This housing joins a picking arm's lower arm to its forearm, in a dusty hall. Measure in mm from the elbow axis: x forward, y toward the motor, z up. A reducer (133 flange, 113 spigot, sixteen M5 on 123) seats at y −30. Its motor (110 pilot, four M8 on 145) seats at y 25. The roll axis runs along x at y 0, z 200. A 126 bearing sits there against a shoulder at x 258, its retainer on eight M4 on 139, and a 78 bearing at x 105 to 115. A gear case closes the rear at x 100, on five M5 on 139 and two 4 mm dowels. A cable cap with five M5 closes the −y side at y −120, and leads pass from there to both drives, by an M25 gland at the rear and an M32 gland on the motor side. The user has an M20 socket and an M16 air port under the neck, and the tool's hose leaves by an M16 elbow on the motor side. Four M6 on top, at x 148 and 222, y ±36, carry 10 kg. The drive peaks at 610 N m, and a stop post meets the housing at radius 106. The post is 27 across its pad and stands on the lower arm, 20° behind straight down when the lower arm is upright and the forearm level; it ends the travel just past 85° down and 150° up from there. Yearly need: 1,500.

The housing has to be a gearbox seat, a bearing barrel and a cable box at once, so I cast it in A356 round sand cores. One core forms the cable chamber, the box behind the cap and the hollow neck, which gives the leads a way towards both drives. Tapped holes for glands let them out. A second core roughs out the elbow bore.

Reducer spigot and motor pilot are both cut from the −y side in one setting, so they share an axis. The roll barrel is 152 mm across with a wall of about 7 mm. Its rear seat runs right through a 19 mm wall, which leaves its 10 mm bearing 5 mm to float rearward and 4 mm forward while the front one locates the forearm.

At peak torque the stop sees 610 / 0.106 = 5.8 kN, so the lugs that meet it are solid and buttressed. Two load pads with two threads each stand proud on top, and one face cut levels both.

CAD program (build123d, mm):

```python
"""Elbow housing."""

import math
from collections import defaultdict, namedtuple
from functools import cache
from build123d import *

def polar(r, angle, centre=(0, 0)):
    return centre[0] + r * math.cos(math.radians(angle)), centre[1] + r * math.sin(math.radians(angle))


def ring(d, count, first=0, centre=(0, 0)):
    """Spots on a bolt circle."""
    return [polar(d / 2, first + 360 * k / count, centre) for k in range(count)]


def corners(u0, u1, v0, v1):
    return [(u0, v0), (u1, v0), (u1, v1), (u0, v1)]


def oblong(u0, u1, v0, v1, r):
    """The outline of a rectangle with round corners."""
    return [(u, v, r) for u, v in corners(u0 + r, u1 - r, v0 + r, v1 - r)]


def turned_by(circles, angle, centre=(0, 0)):
    return [(*polar(v, angle + 90, polar(u, angle, centre)), r) for u, v, r in circles]


ROLL_Z = 200
RANGE = {"swivel": (-170, 170), "shoulder": (-90, 155), "elbow": (-85, 150), "roll": (-180, 180), "bend": (-135, 135), "twist": (-360, 360)}
DRAFT, STOCK, LEAD = 2, 2.5, 0.5  # degrees; machining stock; lead-in chamfer
ELBOW_R, ELBOW_Y, ROLL_R, ROLL_X, NECK_SLANT = 84, (-30, 25), 76, (100, 268), 42.5
ELBOW_NECK = [(0, -80, 82, -28, 23, 10), (85, -52, 83, -29, 24, 14), (150, -28, 83, -42, 42, 24), (220, -28, 83, -56, 56, 38), (280, -14, 80, -55, 55, 44)]
JUNCTION_X = (106, 238)
JUNCTION_Z = (120, 268)
JUNCTION_Y = -120
NECK_PAD = turned_by([(108, -50, 8), (124, -50, 8)], NECK_SLANT)
CLIP_HOLES = [((145, 43.7, 74), (1, -5, 1)), ((240, 48, 138), (-2, -5, 2))]  # for the user's hose clips: place and direction
PITCH = {3: 0.5, 4: 0.7, 5: 0.8, 6: 1, 8: 1.25, 10: 1.5, 16: 2}
Cycloid = namedtuple("Cycloid", "flange thick spigot rear carrier output case_circle case_m case_screw circle m screw grip ratio")
SMALL = Cycloid(flange=133, thick=16, spigot=113, rear=26, carrier=94, output=36, case_circle=123, case_m=5, case_screw=25, circle=70, m=8, screw=35, grip=22, ratio=126)
Servo = namedtuple("Servo", "square flange pilot nose circle m shaft reach")
SERVO = Servo(square=130, flange=13, pilot=110, nose=8, circle=145, m=8, shaft=19, reach=50)
MOTOR_FACE = 55
CASE_SCREWS = 16
SERVO_SPOTS = ring(SERVO.circle, 4, 45)
RING_LEAD, RING_LEAD_ANGLE = 1.7, 30  # the cone that leads a motor's O-ring into its bore
PAD_R = 13.5
OVERRUN = 1.5
ELBOW_STOP = (106, 250)
Gland = namedtuple("Gland", "m pitch flats")
ROLL_GLAND, ELBOW_GLAND = Gland(25, 1.5, 29), Gland(32, 1.5, 36)
LOAD_PADS, LOAD_PAD_Z = (148, 222), 277
JUNCTION_ROOM = oblong(JUNCTION_X[0] + 7, JUNCTION_X[1] - 7, JUNCTION_Z[0] + 7, JUNCTION_Z[1] - 7, 48)
CAP_LAND = 6.5  # the least width of metal on metal all round the cap's joint
SNOUT_SPOTS = [(JUNCTION_X[0] + CAP_LAND, 182), (159, JUNCTION_Z[0] + CAP_LAND)]  # a screw on each side of the cap's snout, where the cable conduit enters
CAP_SPOTS = corners(JUNCTION_X[0] + 14, JUNCTION_X[1] - 14, JUNCTION_Z[0] + 14, JUNCTION_Z[1] - 14)[1:] + SNOUT_SPOTS
Block = namedtuple("Block", "modules pitch m height")
CAP_PLUGS = Block(6, 116, 5, 24)
CAP_BLOCK, CAP_BLOCK_Y = (182, 194), -85  # on the housing: it is plugged while the cap hangs aside on the conduit
LEAD_GLAND, NECK_GLAND, NECK_PORTS = (103, -100, 233), (120, 44, 68), (150, 195)
AIR_OUTLET = (88, 42, 94)
Bearing = namedtuple("Bearing", "bore outer width")
ROLL_BEARING = Bearing(110, 126, 8)
TUBE_BEARING = Bearing(60, 78, 10)
FLOAT = 5
ROLL_BEARING_X = 258
CASE_SPOTS, CASE_PINS = [polar(69.5, a) for a in (10, 70, 130, 255, 315)], [polar(69, a) for a in (100, 287)]
RETAINER_SPOTS = ring(139, 8, 22.5)
MARK_D, MARK_DEPTH, ROLL_MARK = 2.5, 2, 215


def point(axis, u, v, w):
    """The point at w along an axis and (u, v) across it."""
    return {"x": (w, u, v), "y": (u, w, v), "z": (u, v, w)}[axis]


def sign(side):
    return 1 if side[0] == "+" else -1


def facing(side, level, u=0, v=0):
    """The plane at that level which looks toward a side such as "-y"."""
    return Plane(origin=point(side[1], u, v, level), x_dir=point(side[1], 1, 0, 0), z_dir=point(side[1], 0, 0, sign(side)))


def contour(circles, grow=0):
    """The face inside an outline of circles, grown all round."""
    circles = [(u, v, r + grow) for u, v, r in circles]
    if len(circles) == 1:
        return Face(Wire.make_circle(circles[0][2], Plane(origin=(*circles[0][:2], 0))))
    normals = [math.degrees(math.atan2(b[1] - a[1], b[0] - a[0]) - math.acos((a[2] - b[2]) / math.dist(a[:2], b[:2]))) for a, b in zip(circles, circles[1:] + circles[:1])]
    edges = []
    for k, (u, v, r) in enumerate(circles):
        come, go, after = normals[k - 1], normals[k], circles[(k + 1) % len(circles)]
        sweep = (go - come) % 360 if r > 0 else -((come - go) % 360)
        if r:
            edges.append(Edge.make_three_point_arc(*(polar(r, come + sweep * t, (u, v)) for t in (0, 0.5, 1))))
        edges.append(Edge.make_line(polar(r, go, (u, v)), polar(after[2], go, after[:2])))
    return Face(Wire(edges))


def prism(axis, circles, start, end, edge=0, draft=DRAFT, grow=0):
    """An outline drawn along an axis; it narrows from start to end by the draft, and its last edge is rounded."""
    side, length = ("+" if end > start else "-") + axis, abs(end - start)
    if side in ("-x", "+y", "-z"):
        circles = [(u, -v, r) for u, v, r in reversed(circles)]
    with BuildPart() as part:
        if draft:
            loft([contour(circles, grow), Pos(0, 0, length) * contour(circles, grow - length * math.tan(math.radians(draft)))], ruled=True)
        else:
            extrude(contour(circles, grow), amount=length, dir=(0, 0, 1))
        if edge:
            fillet(part.faces().sort_by(Axis.Z)[-1].edges(), edge)
    return part.solid().moved(facing(side, start).location)


def drafted(axis, circles, low, parting, high, edge=0, grow=0):
    """A prism that narrows both ways from a parting."""
    return prism(axis, circles, parting, low, edge, grow=grow) + prism(axis, circles, parting, high, edge, grow=grow)


def chamfered(profile):
    """The corners (r, z) of a turned profile; a third number is a chamfer."""
    out = []
    for k, (r, z, *size) in enumerate(profile):
        if size and size[0] > 0:
            for other in (profile[k - 1], profile[(k + 1) % len(profile)]):
                t = size[0] / math.dist((r, z), other[:2])
                out.append((r + (other[0] - r) * t, z + (other[1] - z) * t))
        else:
            out.append((r, z))
    return out


def half_section(profile, axis="z", at=(0, 0)):
    """The face that is revolved about an axis through at; a negative third number rounds its corner."""
    spot = lambda r, w: Vector(point(axis, at[0] + r, at[1], w))
    face = Face(Wire.make_polygon([spot(r, w) for r, w in chamfered(profile)]))
    for r, w, *size in profile:
        if size and size[0] < 0:
            face = face.fillet_2d(-size[0], [face.vertices().sort_by_distance(spot(r, w))[0]])
    return face


def spun(profile, axis="z", at=(0, 0)):
    """A solid of revolution."""
    return Solid.revolve(half_section(profile, axis, at), 360, Axis(point(axis, *at, 0), point(axis, 0, 0, 1)))


def rod(axis, at, r, start, end):
    return Solid.make_cylinder(r, abs(end - start), facing("+" + axis, min(start, end), *at))


def eased(rows, count=28):
    """Rows at even steps on curves through the given ones, which never overshoot them."""
    rates = [[(q - p) / (b[0] - a[0]) for p, q in zip(a, b)] for a, b in zip(rows, rows[1:])]
    slopes = [rates[0], *([2 * p * q / (p + q) if p * q > 0 else 0 for p, q in zip(a, b)] for a, b in zip(rates, rates[1:])), rates[-1]]
    out = []
    for i in range(count):
        s = rows[0][0] + (rows[-1][0] - rows[0][0]) * i / (count - 1)
        k = max(n for n in range(len(rows) - 1) if rows[n][0] <= s + 1e-9)
        h = rows[k + 1][0] - rows[k][0]
        t = (s - rows[k][0]) / h
        out.append([(1 + 2 * t) * (1 - t) ** 2 * a + t * (1 - t) ** 2 * h * p + t * t * (3 - 2 * t) * b + t * t * (t - 1) * h * q for a, b, p, q in zip(rows[k], rows[k + 1], slopes[k], slopes[k + 1])])
    return out


def limb_section(z, x0, x1, y0, y1, r, parting=None):
    """A rounded section across z; with a parting, its sides lean in from that y by the draft."""
    if parting is None:
        return Pos(0, 0, z) * contour(oblong(x0, x1, y0, y1, r))
    low, high = (r + math.tan(math.radians(DRAFT)) * abs(y - parting) for y in (y0 + r, y1 - r))
    return Pos(0, 0, z) * contour([(x0 + low, y0 + r, r), (x1 - low, y0 + r, r), (x1, parting, 0), (x1 - high, y1 - r, r), (x0 + high, y1 - r, r), (x0, parting, 0)])


def limb(rows, partings=None, count=28):
    """A smooth solid along z through rows."""
    rows = [(*row, y) for row, y in zip(rows, partings)] if partings else rows
    return Solid.make_loft([limb_section(*row).outer_wire() for row in eased(rows, count)])


def stop_lug(r, angle, way):
    """A buttressed lug whose face meets a pad squarely, when that stands at r and this angle; way is the side of the pad that it lies on."""
    circles = [(r + u, way * (PAD_R + 5 + v), 5) for u, v in ((-30, 0), (3, 0), (0, 12), (-44, 36))]
    return turned_by(circles[::way], angle + way * OVERRUN)


def cored_bore(size, axis, at, level):
    """The rough bore for a reducer's spigot and its motor's pilot."""
    wide, narrow, floor = size.spigot / 2 - STOCK, SERVO.pilot / 2 - STOCK, level + size.rear + 3 - STOCK
    return spun([(0, level - STOCK), (wide, level - STOCK), (wide - 1, floor), (narrow, floor), (narrow - 1, level + MOTOR_FACE + STOCK), (0, level + MOTOR_FACE + STOCK)], axis, at)


@cache
def elbow_housing_skin():
    with BuildPart() as skin:
        add(rod("x", (0, ROLL_Z), ROLL_R, 80, 290) & drafted("y", oblong(*ROLL_X, 110, 290, 6), -80, 0, 80, grow=4.8))
        add(Rot(0, 90 - NECK_SLANT, 0) * limb(ELBOW_NECK, [0] * len(ELBOW_NECK), 16))
        add(drafted("y", [(0, 0, ELBOW_R + 1)], ELBOW_Y[0] - STOCK, 0, ELBOW_Y[1] + STOCK, 6))
        add(prism("y", oblong(*JUNCTION_X, *JUNCTION_Z, 30), 0, JUNCTION_Y - STOCK, grow=4.5))
        add([prism("y", [(x, z, r)], 10, y + STOCK, 2) for (x, y, z), r in ((NECK_GLAND, 23), (AIR_OUTLET, 13))])
        add(prism("y", oblong(LEAD_GLAND[0] - 1, 125, LEAD_GLAND[2] - 19, LEAD_GLAND[2] + 19, 4), 0, JUNCTION_Y + 2, 1, grow=4.2))
        add(prism("y", NECK_PAD, -29, -40, 3))
        for x in LOAD_PADS:
            add(drafted("y", oblong(x - 13, x + 13, ROLL_Z + 40, LOAD_PAD_Z + STOCK + 1, 6), -46, 0, 46, 4))
        add(drafted("y", [(6, 108, 6), (2, 70, 6), (40, 70, 6), (18, 108, 6)], -27, 0, 10, 3))
        add(drafted("y", stop_lug(ELBOW_STOP[0], ELBOW_STOP[1] - RANGE["elbow"][0], 1), -27, 0, 6, 3))
    return skin.part


@cache
def elbow_housing_rooms():
    """One core makes the cable chamber, the junction box and the hollow neck"""
    rear, front = ROLL_X
    with BuildPart() as chamber:
        add(spun([(0, rear - 30), (34, rear - 28), (34, rear + 19), (ROLL_R - 7, rear + 19, -5), (ROLL_R - 7, front - 20, -5), (57, front - 20), (57, front + 30), (0, front + 33)], "x", (0, ROLL_Z)))
        add(prism("y", JUNCTION_ROOM, -20, JUNCTION_Y - 30, grow=3.5) - rod("x", (0, ROLL_Z), TUBE_BEARING.outer / 2 + 8, rear, rear + 19))
        add(Rot(0, 90 - NECK_SLANT, 0) * limb([(s, t0 + 8, t1 - 10, y0 + 8, y1 - 8, r - 7) for s, t0, t1, y0, y1, r in eased(ELBOW_NECK, 15)[5:13]], count=8))
        for way in (-1, 1):
            add(prism("y", [(CAP_BLOCK[0], CAP_BLOCK[1] + way * (CAP_PLUGS.pitch / 2 + out), 6) for out in (0, 16)], CAP_BLOCK_Y + 12, CAP_BLOCK_Y - 2), mode=Mode.SUBTRACT)
        add([prism("y", [(*at, 9)], JUNCTION_Y - 31, JUNCTION_Y + 18, 3, 0) for at in SNOUT_SPOTS], mode=Mode.SUBTRACT)
    return chamber.part, cored_bore(SMALL, "y", (0, 0), ELBOW_Y[0])


@cache
def casting(skin, rooms):
    """A piece as it leaves the foundry."""
    with BuildPart() as cast:
        add(skin())
        for room in rooms():
            add(room, mode=Mode.SUBTRACT)
    return cast.part


Cut = namedtuple("Cut", "kind name side level spots d depth pitch", defaults=[0])
Port = namedtuple("Port", "at along m pitch depth")  # a hole that is drilled in a jig: tapped, or plain if it has no pitch


def face(name, side, level, circles, stock=8):
    return Cut("face", name, side, level, circles, 0, stock)


def pocket(name, side, level, spots, d, depth):
    return Cut("pocket", name, side, level, spots, d, depth)


def seat(name, side, level, spots, d, depth):
    """A fitting bore with a lead-in, bored to H7 up to 100."""
    # The boring head ends at 100: larger seats are circled by an end mill, with a finish pass and a spring pass
    return Cut("seat", name, side, level, spots, d, depth)


def zero_mark(at, along):
    """One of two drilled marks that stand in line across a joint when it is at zero"""
    return Port(at, along, MARK_D, 0, MARK_DEPTH)


def sunk(name, side, level, spots, d, stock):
    """Counterbores or spot faces whose floor is at the level."""
    return Cut("sunk", name, side, level, spots, d, stock)


def reamed(name, side, level, spots, d, depth):
    return Cut("ream", name, side, level, spots, d, depth)


def tapped(name, side, level, spots, m, depth, pitch=0):
    return Cut("tap", name, side, level, spots, m, depth, pitch or PITCH[m])


def moved(spots, by):
    return [(u + by[0], v + by[1], *rest) for u, v, *rest in spots]


def core_drill(m, pitch):
    return round(m - pitch + 0.01, 1)


def cutter(kind, d, depth, pitch):
    """The room that one hole takes, with its mouth at z = 0, or its floor if it is sunk."""
    r = d / 2
    if kind == "tap":
        core, end = core_drill(d, pitch) / 2, -depth - 2 * pitch
        return spun([(0, 2), (r, 2), (r, -depth), (core, -depth), (core, end), (0, end - 0.36 * core)])
    if kind == "ream":
        return spun([(0, 0), (r, 0), (r, -depth), (r - 0.1, -depth), (r - 0.1, -depth - 1), (0, -depth - 1 - 0.36 * r)])
    if kind == "plain":
        return spun([(0, 2), (r, 2), (r, -depth), (0, -depth - 0.6 * r)])
    if kind == "lead":
        return spun([(0, 0), (r + LEAD, 0), (r - LEAD, -2 * LEAD), (0, -2 * LEAD)])
    if kind == "back lead":
        flare = depth * math.tan(math.radians(RING_LEAD_ANGLE))
        return spun([(0, 0), (r + flare, 0), (r - flare, 2 * depth), (0, 2 * depth)])
    if kind == "spigot":
        return spun([(r - LEAD, 0), (r, -LEAD), (r, -depth), (pitch, -depth), (pitch, 0)])
    if kind == "seat":
        return spun([(0, 0), (r + LEAD, 0), (r, -LEAD), (r, -depth), (0, -depth)])
    return rod("z", (0, 0), r, 0, depth if kind == "sunk" else -depth)


def machine(cuts, ports=()):
    """Takes the features from the piece that is being built: faces and bores in the order listed, then holes."""
    rounds = defaultdict(list)
    for k, cut in enumerate(cuts):
        if cut.kind in ("face", "cavity"):
            rounds[k].append(prism(cut.side[1], cut.spots, cut.level, cut.level + sign(cut.side) * cut.depth * (1 if cut.kind == "face" else -1), draft=0))
        elif cut.kind == "slot":
            ends, (floor, throat) = [(*end, cut.d / 2) for end in cut.spots], (cut.level - sign(cut.side) * depth for depth in (cut.depth, 2 * LEAD))
            rounds[len(cuts)].append(prism(cut.side[1], ends, cut.level, floor, draft=0))
            rounds[len(cuts) + 1].append(prism(cut.side[1], ends, cut.level, throat, draft=45, grow=LEAD))
        else:
            room = cutter(cut.kind, cut.d, cut.depth, cut.pitch)
            rounds[len(cuts) + (cut.kind == "lead") if cut.kind in ("hole", "tap", "ream", "lead") else k] += [room.moved(facing(cut.side, cut.level, *spot).location) for spot in cut.spots]
    for port in ports:
        rounds[len(cuts)].append(cutter("tap" if port.pitch else "plain", port.m, port.depth, port.pitch).moved(Plane(origin=port.at, z_dir=-Vector(port.along)).location))
    for k in sorted(rounds):
        add(rounds[k], mode=Mode.SUBTRACT, clean=False)


def case_spots(size):
    return ring(size.case_circle, CASE_SCREWS, 180 / CASE_SCREWS)


def case_seat(size, side, level, at, r, *lugs):
    """What a housing has for a cycloidal reducer and for its motor's pilot."""
    floor = size.rear + 3
    return [face("reducer face", side, level, [(*at, r), *lugs], 4), seat("reducer spigot", side, level, [at], size.spigot, floor),
            seat("motor pilot", side, level + floor, [at], SERVO.pilot, MOTOR_FACE + 3 - floor), Cut("back lead", "motor pilot", side, level + MOTOR_FACE, [at], SERVO.pilot, RING_LEAD),
            tapped("reducer screws", side, level, moved(case_spots(size), at), size.case_m, size.case_screw - size.thick + 2.5)]


def block_spots(size, at=(0, 0)):
    return ring(size.pitch, 2, 90, at)


O = (0, 0)
ROLL_AT = (0, ROLL_Z)
ELBOW_HOUSING_CUTS = [
    *case_seat(SMALL, "-y", ELBOW_Y[0], O, ELBOW_R + 2),
    face("cap face", "-y", JUNCTION_Y, oblong(JUNCTION_X[0] - 5, JUNCTION_X[1] + 5, JUNCTION_Z[0] - 5, JUNCTION_Z[1] + 5, 35), 4), tapped("cap", "-y", JUNCTION_Y, CAP_SPOTS, 5, 10),
    sunk("plug block seats", "-y", CAP_BLOCK_Y, block_spots(CAP_PLUGS, CAP_BLOCK), 16, 3), tapped("plug block", "-y", CAP_BLOCK_Y, block_spots(CAP_PLUGS, CAP_BLOCK), 5, 14),
    face("motor face", "+y", ELBOW_Y[1], [(0, 0, ELBOW_R + 2)], 4), tapped("motor", "+y", ELBOW_Y[1], SERVO_SPOTS, 8, 14),
    face("neck gland seat", "+y", NECK_GLAND[1], [(*NECK_GLAND[::2], 23)], 4), face("air outlet seat", "+y", AIR_OUTLET[1], [(*AIR_OUTLET[::2], 14)], 4),
    pocket("gland seat", "-x", ROLL_X[0], [LEAD_GLAND[1:]], 34, LEAD_GLAND[0] - ROLL_X[0]),
    face("front", "+x", ROLL_X[1], [(*ROLL_AT, ROLL_R + 4)]), seat("roll bearing", "+x", ROLL_X[1], [ROLL_AT], ROLL_BEARING.outer, ROLL_X[1] - ROLL_BEARING_X),
    pocket("bearing shoulder", "+x", ROLL_BEARING_X, [ROLL_AT], 121, 11), tapped("retainer", "+x", ROLL_X[1], moved(RETAINER_SPOTS, ROLL_AT), 4, 12),
    face("rear", "-x", ROLL_X[0], [(*ROLL_AT, ROLL_R + 1.5)], 12), seat("tube bearing", "-x", ROLL_X[0], [ROLL_AT], TUBE_BEARING.outer, 15 + FLOAT),
    tapped("gear case", "-x", ROLL_X[0], moved(CASE_SPOTS, ROLL_AT), 5, 9),
    reamed("gear case dowels", "-x", ROLL_X[0], moved(CASE_PINS, ROLL_AT), 4, 6),
    face("load pads", "+z", LOAD_PAD_Z, oblong(128, 242, -52, 52, 10), 5), tapped("load pads", "+z", LOAD_PAD_Z, corners(*LOAD_PADS, -36, 36), 6, 10)]
NECK_UNDER = [point("y", *polar(83.3, NECK_SLANT - 90, polar(along, NECK_SLANT)), 0) for along in NECK_PORTS]
NECK_UP, ELBOW_INLET = point("y", *polar(1, NECK_SLANT + 90), 0), (-ELBOW_R - 0.5, 8, 0)
ELBOW_HOUSING_PORTS = [Port(NECK_UNDER[0], NECK_UP, 20, 1, 12), Port(NECK_UNDER[1], NECK_UP, 16, 1, 12), Port(AIR_OUTLET, (0, -1, 0), 16, 1, 20),
                       Port(LEAD_GLAND, (1, 0, 0), *ROLL_GLAND[:2], 22), Port(NECK_GLAND, (0, -1, 0), *ELBOW_GLAND[:2], 22), Port(ELBOW_INLET, (1, 0, 0), 10, 1, 32),
                       *(Port(spot, tuple(Vector(way).normalized()), 4, 0.7, 4) for spot, way in CLIP_HOLES),
                       zero_mark((-ELBOW_R, ELBOW_Y[0] + 8, 0), (1, 0, 0)), zero_mark((ROLL_X[1] - 4, *polar(ROLL_R, ROLL_MARK, ROLL_AT)), (0, *polar(-1, ROLL_MARK)))]

with BuildPart() as housing:
    add(casting(elbow_housing_skin, elbow_housing_rooms))
    machine(ELBOW_HOUSING_CUTS, ELBOW_HOUSING_PORTS)

result = housing.part
```
